A small sumo robot slides on the front edge of this part and uses it to get under its opponent. The part lies on a ramp 98 mm wide that meets the floor at 25.7°. Measured up the ramp from the line where the edge must touch the floor, the ramp's support starts at 2.2 mm and a step 0.3 mm high crosses it at 14 mm. An opponent pushes the edge back horizontally with 10 N, at worst on one corner. The ring is hard and flat, the edge wears, and the owner replaces the part at the bench without machining. The yearly need is 300, plus spares.

The edge must stay straight and sharp while it scrapes along a hard floor, so I use hardened spring steel strip, laser cut and then ground. Strip 0.5 mm thick stands 0.2 mm above the step, which still catches its back and takes the push. Thin double-sided tape only has to keep it down, and peels off for a change.

The bevel is 25° and is ground from the upper face, so the edge lies on the lower face, where it meets the floor. The 10 N push has 4.3 N square to the blade. Acting 2.2 mm ahead of the support on 5 mm of one corner, it gives 4.3 x 2.2 / (5 x 0.5²/6) = 45 MPa, far below what the strip stands.

The blank is 98 x 14 mm, as wide as the ramp. Its two 4 mm holes and the notches at its ends carry no screws.

CAD program (FreeCAD, mm):

```python
"""Blade."""

from math import radians, tan

import FreeCAD as App
import Part
from FreeCAD import Vector

BODY_W = 98
BLADE_W = 14
BLADE_T = 0.5
BEVEL = 25
BLADE_HOLE_D, BLADE_HOLE_PITCH, BLADE_HOLE_Y, BLADE_NOTCH_D = 4, 49.5, 7.5, 5

blade = Part.makeBox(BODY_W, BLADE_W, BLADE_T, Vector(-BODY_W / 2, 0, 0))

for side in (-1, 1):
    hole = Part.makeCylinder(
        BLADE_HOLE_D / 2, BLADE_T + 2, Vector(side * BLADE_HOLE_PITCH / 2, BLADE_HOLE_Y, -1)
    )
    notch = Part.makeCylinder(
        BLADE_NOTCH_D / 2, BLADE_T + 2, Vector(side * BLADE_HOLE_PITCH, BLADE_HOLE_Y, -1)
    )
    blade = blade.cut(hole).cut(notch)

bevel = Part.Face(Part.makePolygon([
    Vector(-BODY_W / 2, 0, 0),
    Vector(-BODY_W / 2, BLADE_T / tan(radians(BEVEL)), BLADE_T),
    Vector(-BODY_W / 2, 0, BLADE_T),
    Vector(-BODY_W / 2, 0, 0),
])).extrude(Vector(BODY_W, 0, 0))

result = blade.cut(bevel).removeSplitter()
Part.show(result)
```
